A yard carrier couples its trailers by a loose pin that a gloved hand drops in and pulls out many times a day. Heights are from the top of the upper jaw. Two 10 mm jaws, 40 mm apart, have 24 mm holes; the drawbar eye between them has a 25 mm hole and pulls with up to 1.4 kN. The deck's rim hangs over the pin 153 mm up, and the pin must lift clear of the jaws below it. A 10 mm cross bar serves as handle, and a spring clip of 4 mm wire secures the pin below the lower jaw. A lanyard of 2 mm wire ties the pin to the upper jaw, and ends on the pin's head 14 mm up. It lives outdoors; 30 are made a year.

Strength hardly matters here. With the pull midway between the jaws, 1.4 kN x 50 mm / 4 = 17.5 N m, which is 17 MPa in a 22 mm pin. The diameter comes from the holes: 22 mm drops easily through 24 and 25 mm, and has plenty to lose to wear.

I turn it from C45 and zinc plate it. A 30 mm head stops it on the upper jaw. The handle's hole crosses the head 34 mm up, so fingers fit between bar and jaw. A plain head would have nothing to hold the lanyard, and a dropped pin could be lost. So a 4 mm hole for its 2 mm wire crosses the head 14 mm up, parallel to the handle's, which leaves 13 mm of steel between the two.

The clip's hole is 4.5 mm wide and lies 62.5 mm down, which puts the wire half a millimetre under the lower jaw. The pin ends 12 mm further on with a 2 mm chamfer, to find the eye. Its whole length is 119.5 mm, so it lifts out under the deck's rim with 33 mm to spare.

The part in build123d (millimetres):

```python
"""Hitch pin."""

from functools import cache
from math import radians, sin, tan
from build123d import *

X = Vector(1, 0, 0)
CLEAR = {3: 3.4, 4: 4.5, 5: 5.5, 6: 6.6, 8: 9, 10: 11}
LEAD_IN = 0.5
SKIN = 3
TUBE = 40
HITCH_T = 10
HITCH_PIN_D = 22


def outline(points, plane=Plane.XY):
    """A flat face through (x, y) corners; a third number rounds that corner."""
    corners, ends = [Vector(*p[:2]) for p in points], []
    for k, p in enumerate(points):
        here = corners[k]
        back, on = (corners[k - 1] - here).normalized(), (corners[(k + 1) % len(points)] - here).normalized()
        radius, half = p[2] if len(p) > 2 else 0, radians(back.get_angle(on)) / 2
        ends.append([here + back * radius / tan(half), here + (back + on).normalized() * radius * (1 / sin(half) - 1), here + on * radius / tan(half)] if radius else [here])
    edges = []
    for end, following in zip(ends, ends[1:] + ends[:1]):
        if len(end) > 1:
            edges.append(Edge.make_three_point_arc(*end))
        if (following[0] - end[-1]).length > 1e-6:
            edges.append(Edge.make_line(end[-1], following[0]))
    return plane * Face(Wire(edges))


def holes(points, d, depth=2 * SKIN, plane=Plane.XY):
    """Plain holes from the plane down."""
    with Locations(plane), Locations(*[tuple(p) for p in points]):
        Cylinder(d / 2, depth, align=(Align.CENTER, Align.CENTER, Align.MAX), mode=Mode.SUBTRACT)


def stepped(start, steps, inside=False, lead=LEAD_IN):
    """The (radius, z) line of a shaft or bore from start through (diameter, to z) steps, with a lead-in on each outer corner."""
    line, way = [], -1 if inside else 1
    for k, (d, end) in enumerate(steps):
        first, last = (n not in range(len(steps)) or way * (d - steps[n][0]) > 2 * lead for n in (k - 1, k + 1))
        line += [(d / 2 - way * lead, start), (d / 2, start + lead)] if first else [(d / 2, start)]
        line += [(d / 2, end - lead), (d / 2 - way * lead, end)] if last else [(d / 2, end)]
        start = end
    return line


def turned(outside, bore=None, grooves=()):
    """Revolves a piece about z from its outer line and its bore, and sinks (from z, to z, radius, to radius) grooves."""
    revolve(outline(outside + (bore[::-1] if bore else [(0, outside[-1][1]), (0, outside[0][1])]), Plane.XZ), Axis.Z)
    for z0, z1, r0, r1 in grooves:
        revolve(outline([(r0, z0), (r1, z0), (r1, z1), (r0, z1)], Plane.XZ), Axis.Z, mode=Mode.SUBTRACT)


HANDLE_Z = 34
HANDLE_D = 10
HANDLE_L = 90
LANYARD_Z = 14
LANYARD_HOLE = 4
HITCH_CLIP_Z = -TUBE - 2 * HITCH_T - 2.5
HITCH_PIN = stepped(HITCH_CLIP_Z - 12, [(HITCH_PIN_D, 0), (30, HANDLE_Z + 11)], lead=2)


@cache
def make_hitch_pin():
    """Takes a drawbar eye of 25; a dowel through its head is the handle, and the lanyard's wire goes through the hole below it."""
    with BuildPart() as pin:
        turned(HITCH_PIN)
        holes([(0, 0)], CLEAR[4], HITCH_PIN_D, Plane((HITCH_PIN_D / 2, 0, HITCH_CLIP_Z), z_dir=X))
        holes([(0, 0)], HANDLE_D, HANDLE_L, Plane((HANDLE_L / 2, 0, HANDLE_Z), z_dir=X))
        holes([(0, 0)], LANYARD_HOLE, HANDLE_L, Plane((HANDLE_L / 2, 0, LANYARD_Z), z_dir=X))
    return pin.part


result = make_hitch_pin()
```
